- Upper half of an antenna tracker's base; carries the turning column and the pan motor.
- Datum: pan axis; z from the base's underside, y toward the panel.
- Two bearings, 21 x 5, at z 45–50 and 55–60, up to 80 N sideways each in use; a 17 mm flange turns above them.
- Bearing retainer at z 45: M2 at radius 14.2, 30° off the x axis.
- Motor plate at z 34.5: M2 at (±19.7, 6), (±19.7, 25).
- Gear wheel, 35 across, up to z 41.2; pinion and motor shaft at y 21.25 up to z 52.5.
- Stop finger, 6 wide, to radius 21.5, z 41.3–43.3: lands 36° either side of −y with 110 N.
- Lower shell at z 32: radius 24, sides to y 48; M3 at (±20.2, −6.6), (±21, 32); dowels 2.5 at (±21, 36.5).
- Panel at y 48, 56 high: M3 at x ±20, z 52.
- Outdoors; 500 a year.

Both bearings must share one line, so one bore of 20.98 mm takes them from below, up to a shoulder at z 60. The outer rings press in by 0.02 mm. The shoulder's opening is 18.4 mm, 0.7 mm clear of the flange all round.

The part is milled from 6061-T6. The room, the seam and the bearing seat are cut in one set-up, which keeps the seat square to the seam. Inside corners of 3.2 mm suit a 6 mm cutter.

Only the round end rises to z 64, to house the bearings. The deck behind it stays at 56, level with the panel. The room steps upward in levels, which leave the bosses that its neighbours screw to. Two shoulders left standing from z 41.6 up stop the finger on flat faces; 110 N on about 2.2 mm² is 50 MPa.

Four curved pockets, 5.5 mm deep, lighten the top and leave 2 mm over the room.

The model, in CadQuery:

```python
"""Upper shell."""

from math import atan2, cos, degrees, hypot, radians, sin, tan
import cadquery as cq

PITCH = {2: 0.4, 2.5: 0.45, 3: 0.5}
EDGE = 0.3  # edge break and lead-in
PRESS = 0.02  # a reamer this much under size gives a press fit, this much over a slip fit
BASE_W, BASE_L = 48, 48
BASE_R = BASE_W / 2
SEAM_Z, DECK_Z, TOP_Z = 32, 56, 64
WALL = 2
DECK_BLEND, DECK_CHAMFER, DECK_CHAMFER_Y, TOP_CHAMFER = 4, 1, 19.5, 0.7
KIDNEY_R, KIDNEY_W, KIDNEY_DEPTH, KIDNEY_SPAN, KIDNEY_CHAMFER = 17.3, 8.4, 5.5, 50, 0.8
HUB_HOLE_D, HUB_HOLE_CHAMFER = 18.4, 0.5
SHELL_SCREWS = [(s * x, y) for x, y in ((20.2, -6.6), (21, 32)) for s in (1, -1)]
SHELL_THREAD = 6.5
BOSS_R = 3
UPPER_CORNER_R = 3.2
DOWEL_D = 2.5
DOWEL_HOLE = 4.5
DOWELS = [(21, 36.5), (-21, 36.5)]
BLOCK_X, BLOCK_Y, BLOCK_H, PANEL_THREAD = 16.5, 39, 7.5, 7  # corner blocks for the panel's screws
TURRET_CEILING_Z = 56.5
TURRET_ROOM_R = 21.5
PANEL_SCREW_INSET = 4
PANEL_SCREWS = [(s * (BASE_R - PANEL_SCREW_INSET), h) for h in (PANEL_SCREW_INSET, DECK_Z - PANEL_SCREW_INSET) for s in (1, -1)]
BEVEL_OUT = 0.5
BEARING_W = 5
BEARING_SEAT = 20.98
SPACER_L = 5
BEARING_TOP_Z = 60
BEARING_LOW_Z = BEARING_TOP_Z - 2 * BEARING_W - SPACER_L
BEARING_BOSS_R = 12.6
RETAINER_PCD = 28.4
RETAINER_LOBE_R = 2
BEARING_RIB_Y, NOSE_POCKET_SPAN = 5.5, 60
RETAINER_SCREWS = [(RETAINER_PCD / 2 * cos(radians(a)), RETAINER_PCD / 2 * sin(radians(a))) for a in (30, 150, 210, 330)]
MODULE = 0.5
WHEEL_TEETH = 68
MOTOR_Z = 32.5
PLATE_T, PLATE_BOSS_R, PLATE_THREAD = 2, 2.4, 5
PLATE_SCREWS = [(s * 19.7, y) for y in (6, 25) for s in (1, -1)]
WHEEL_Z = 37.2
WHEEL_T = 4
WHEEL_ROOM_R = MODULE * (WHEEL_TEETH + 2) / 2 + 0.6
STOP_FINGER_W = 6
STOP_FLOAT = 36  # the finger's swing to each side, which stops the column at 190 degrees
ABUTMENT_Z, ABUTMENT_R, ABUTMENT_W = WHEEL_Z + WHEEL_T + 0.4, 17.4, 9


def level(z):
    return cq.Workplane("XY", origin=(0, 0, z))


def turned(points):
    """A body of revolution about z through (radius, z) points."""
    return cq.Workplane("XZ").polyline(points).close().revolve(360, (0, 0, 0), (0, 1, 0))


def drill_depth(size, thread):
    """Depth of a blind thread's core hole, to its full diameter."""
    return thread + 1.6 * PITCH[size]


def drill_point(d):
    return d / 2 / tan(radians(59))


def tapped_hole(size, thread):
    """A blind thread that runs down from z = 0, with its core hole and the drill's point."""
    core, deep = size - PITCH[size], drill_depth(size, thread)
    return turned([(0, 0), (size / 2, 0), (size / 2, -thread), (core / 2, -thread), (core / 2, -deep), (0, -deep - drill_point(core))])


def drilled_hole(d, depth):
    return turned([(0, 0), (d / 2, 0), (d / 2, -depth), (0, -depth - drill_point(d))])


def slot_between(wp, a, b, width):
    """A slot whose round ends are centred on a and b."""
    dx, dy = b[0] - a[0], b[1] - a[1]
    middle = ((a[0] + b[0]) / 2, (a[1] + b[1]) / 2)
    return wp.pushPoints([middle]).slot2D(hypot(dx, dy) + width, width, degrees(atan2(dy, dx)))


def arc_slot(wp, radius, middle, span, width):
    """A slot bent around the origin, its middle at this angle."""

    def at(r, angle, along=0):
        a = radians(angle)
        return (r * cos(a) - along * sin(a), r * sin(a) + along * cos(a))

    start, end = middle - span / 2, middle + span / 2
    inner, outer = radius - width / 2, radius + width / 2
    return (
        wp.moveTo(*at(outer, start))
        .threePointArc(at(outer, middle), at(outer, end))
        .threePointArc(at(radius, end, width / 2), at(inner, end))
        .threePointArc(at(inner, middle), at(inner, start))
        .threePointArc(at(radius, start, -width / 2), at(outer, start))
        .close()
    )


def vee_groove(a, b, top, depth):
    """A 90 degree groove with round ends from a to b, in the face z = top."""
    return slot_between(level(top), a, b, 2 * depth).extrude(0.2 - depth, taper=45)


def rounded_in(room, radius):
    """The part of a pocket that a cutter of this radius reaches, as outlines at its ceiling."""
    reached = []
    for face in room.faces(">Z").vals():
        for core in cq.Wire.assembleEdges(face.outerWire().Edges()).offset2D(-radius):
            reached.extend(core.offset2D(radius))
    return reached


def openings(part):
    """The edges of the holes and pockets in a part's top face."""
    return [edge for wire in part.faces(">Z").val().innerWires() for edge in wire.Edges()]


def base_outline(z, inset=0, length=BASE_L):
    r = BASE_R - inset
    return level(z).moveTo(-r, 0).threePointArc((0, -r), (r, 0)).lineTo(r, length).lineTo(-r, length).close()


def shell_room(ceiling, corner, plate_bosses=False, abutments=False, bearing_boss=False, blocks=False, turret=False):
    """A level of the room in the shell, from the seam to its ceiling, open toward the panel."""
    height = ceiling - SEAM_Z
    room = base_outline(SEAM_Z, WALL, BASE_L + 12).extrude(height)
    room = room.pushPoints(SHELL_SCREWS).circle(BOSS_R).cutBlind(height)
    for dowel, screw in zip(DOWELS, SHELL_SCREWS[2:]):
        room = slot_between(room, screw, dowel, 2 * BOSS_R).cutBlind(height)
    if plate_bosses:
        for near, screw in zip(PLATE_SCREWS, SHELL_SCREWS):
            room = slot_between(room, screw, near, 2 * PLATE_BOSS_R).cutBlind(height)
        room = (
            room.pushPoints([(x * (BASE_R - WALL) / abs(x), y) for x, y in PLATE_SCREWS])
            .rect(2 * PLATE_BOSS_R, 2 * PLATE_BOSS_R)
            .cutBlind(height)
        )
        room = room.pushPoints([(0, 0)]).circle(WHEEL_ROOM_R).extrude(height)
    if abutments:
        for side in (1, -1):
            room = room.cut(stop_abutment(side, height))
    if bearing_boss:
        room = room.pushPoints([(0, 0)]).circle(BEARING_BOSS_R).cutBlind(height)
        room = room.pushPoints(RETAINER_SCREWS).circle(RETAINER_LOBE_R).cutBlind(height)
        room = room.pushPoints([(0, BEARING_RIB_Y - BASE_L / 2)]).rect(BASE_W, BASE_L).cutBlind(height)
    if blocks:
        room = room.cut(
            level(SEAM_Z)
            .pushPoints([(s * (BLOCK_X + 10), BLOCK_Y + 15) for s in (1, -1)])
            .rect(20, 30)
            .extrude(height)
            .edges("|Z")
            .fillet(BOSS_R)
        )
    if turret:
        room = room.intersect(level(SEAM_Z).circle(TURRET_ROOM_R).extrude(height))
    return cq.Workplane("XY").newObject(rounded_in(room, corner)).toPending().extrude(-height)


def stop_abutment(side, height):
    """One of two shoulders in the upper shell's nose, on which the stop ring's finger lands flat."""
    return (
        level(SEAM_Z)
        .transformed(rotate=(0, 0, side * STOP_FLOAT))
        .pushPoints([(side * (STOP_FINGER_W + ABUTMENT_W) / 2, -BASE_R / 2)])
        .rect(ABUTMENT_W, BASE_R)
        .extrude(height)
        .cut(level(SEAM_Z).circle(ABUTMENT_R).extrude(height))
    )


def nose_pocket():
    """Lightens the upper shell ahead of the bearings."""
    outline = arc_slot(level(BEARING_LOW_Z), (BEARING_BOSS_R + TURRET_ROOM_R) / 2, -90, NOSE_POCKET_SPAN, TURRET_ROOM_R - BEARING_BOSS_R)
    return outline.extrude(TURRET_CEILING_Z - BEARING_LOW_Z)


def upper_levels():
    """Each level of the upper shell's room; each level keeps the bosses of those below it."""
    levels, bosses = [shell_room(MOTOR_Z + PLATE_T, UPPER_CORNER_R)], {}
    for ceiling, boss in ((ABUTMENT_Z, "plate_bosses"), (BEARING_LOW_Z, "abutments"), (DECK_Z - BLOCK_H, "bearing_boss"), (DECK_Z - WALL, "blocks"), (TURRET_CEILING_Z, "turret")):
        bosses[boss] = True
        levels.append(shell_room(ceiling, UPPER_CORNER_R, **bosses))
    return levels


def kidneys():
    pockets = level(TOP_Z)
    for quarter in range(4):
        pockets = arc_slot(pockets, KIDNEY_R, 90 * quarter + 45, KIDNEY_SPAN, KIDNEY_W)
    return pockets.extrude(-KIDNEY_DEPTH)


def deck_bevels():
    """Start and end of the bevel along each side of the deck."""
    return [((x, DECK_CHAMFER_Y), (x, BASE_L + 2)) for x in (BASE_R + BEVEL_OUT, -BASE_R - BEVEL_OUT)]


shell = base_outline(SEAM_Z).extrude(TOP_Z - SEAM_Z).cut(kidneys())
shell = shell.newObject(openings(shell)).chamfer(KIDNEY_CHAMFER)

# the deck, blended into the turret
deck = (
    cq.Workplane("XZ")
    .moveTo(BASE_R + DECK_BLEND, DECK_Z)
    .lineTo(BASE_R + BASE_L, DECK_Z)
    .lineTo(BASE_R + BASE_L, TOP_Z + 1)
    .lineTo(BASE_R, TOP_Z + 1)
    .lineTo(BASE_R, DECK_Z + DECK_BLEND)
    .threePointArc(
        (BASE_R + DECK_BLEND * (1 - cos(radians(45))), DECK_Z + DECK_BLEND * (1 - sin(radians(45)))),
        (BASE_R + DECK_BLEND, DECK_Z),
    )
    .close()
    .revolve(180, (0, 0, 0), (0, 1, 0))
)
shell = shell.cut(deck)
shell = shell.cut(turned([(BASE_R - TOP_CHAMFER - 1, TOP_Z + 1), (BASE_R + 1, TOP_Z - TOP_CHAMFER - 1), (BASE_R + 1, TOP_Z + 1)]))
for a, b in deck_bevels():
    shell = shell.cut(vee_groove(a, b, DECK_Z, DECK_CHAMFER + BEVEL_OUT))

for room in upper_levels():
    shell = shell.cut(room)
shell = shell.cut(nose_pocket())

seat, mouth = BEARING_SEAT / 2, HUB_HOLE_D / 2
shell = shell.cut(turned([(0, BEARING_LOW_Z), (seat + EDGE, BEARING_LOW_Z), (seat, BEARING_LOW_Z + EDGE), (seat, BEARING_TOP_Z), (mouth, BEARING_TOP_Z),
                          (mouth, TOP_Z - HUB_HOLE_CHAMFER), (mouth + HUB_HOLE_CHAMFER, TOP_Z), (0, TOP_Z)]))

for spots, z, hole in ((SHELL_SCREWS, SEAM_Z, tapped_hole(3, SHELL_THREAD)), (DOWELS, SEAM_Z, drilled_hole(DOWEL_D + PRESS, DOWEL_HOLE)),
                       (PLATE_SCREWS, MOTOR_Z + PLATE_T, tapped_hole(2, PLATE_THREAD)), (RETAINER_SCREWS, BEARING_LOW_Z, tapped_hole(2, PLATE_THREAD))):
    upward = hole.rotate((0, 0, 0), (1, 0, 0), 180)
    for x, y in spots:
        shell = shell.cut(upward.translate((x, y, z)))
for x, z in PANEL_SCREWS[2:]:
    shell = shell.cut(tapped_hole(3, PANEL_THREAD).rotate((0, 0, 0), (1, 0, 0), -90).translate((x, BASE_L, z)))

result = shell
```
